Each suction cup of a carton gripper hangs from an aluminium plate by one of these, and draws its air through it. A gripper has four, so we need 1,200 a year.

Datum is the plate's underside. The plate is 6 mm thick at that spot, with a 16.5 mm hole. On top it is dished, 34 mm wide. The cup, 26 mm tall, has a male M10 x 1 thread 7 mm long, and its lip must end 43 mm below the plate. A hose elbow with a 7 mm long M10 x 1 taper thread goes in from above. Fixing it to the plate should need no tools.

Reckon with a pull of 100 N, and 25 N sideways at the lip.

Air, cup and elbow all lie on one axis, so the part is a turned sleeve in 6061-T6 with a 9 mm bore and an M10 x 1 thread, 9 mm deep, at each end. The lower end stands 17 mm below the plate, which with the 26 mm cup gives the 43 mm.

A collar 34 mm across bears on the plate's underside and keeps the cup square to it. Above, an M16 x 1.5 thread passes the 16.5 mm hole and takes a fluted nut, tightened by hand inside the dish. It reaches 19 mm up, so the elbow stays clear of the nut.

A groove 14 mm across between collar and thread lets the collar seat fully. It is the weakest section below the nut: the sideways 25 N x 43 mm makes 4.8 MPa and the pull about 1 MPa. The wall between the M16 and the upper M10 thread is thinner, 2.1 mm, but it lies inside the nut, which has taken up part of the load by there. The size follows from the threads, not from strength. The holder is anodised black.

The elbow can only go in once the nut is on, and tightening its taper thread would turn an all-round holder in the plate and slacken the nut. So the 26 mm lower end has two milled flats for a spanner, 22 mm across and 8 mm tall; the elbow is tightened before the cup goes on. At 24 mm across, the flats would be only 1 mm deep and run out in the end's 1 mm chamfer.

CAD program (CadQuery, mm):

```python
"""Cup holder."""

import cadquery as cq

HOLDER_BELOW, HOLDER_ABOVE = 17, 19
FLATS_W, FLATS_H = 22, 8  # across the spanner flats, and their height from the lower end

CUP_HOLDER = [
    (4.5, -HOLDER_BELOW),
    (12, -HOLDER_BELOW),
    (13, 1 - HOLDER_BELOW),
    (13, -8),
    (17, -4),
    (17, -0.5),
    (16.5, 0),
    (7, 0),
    (7, 3),
    (8, 3),
    (8, HOLDER_ABOVE - 1),
    (7, HOLDER_ABOVE),
    (4.5, HOLDER_ABOVE),
]
THREAD_D, THREAD_DEPTH = 10, 9

holder = (
    cq.Workplane("XZ")
    .polyline(CUP_HOLDER)
    .close()
    .revolve(360, (0, 0, 0), (0, 1, 0))
    .faces(">Z")
    .workplane(origin=(0, 0, 0))
    .hole(THREAD_D, THREAD_DEPTH)
    .faces("<Z")
    .workplane(origin=(0, 0, 0))
    .hole(THREAD_D, THREAD_DEPTH)
)

# A spanner holds the part here while the elbow is tightened
SPANNER_FLATS = (
    cq.Workplane("XY", origin=(0, 0, -HOLDER_BELOW))
    .rarray(1, FLATS_W + 10, 1, 2)
    .rect(30, 10)
    .extrude(FLATS_H)
)

result = holder.cut(SPANNER_FLATS)
```
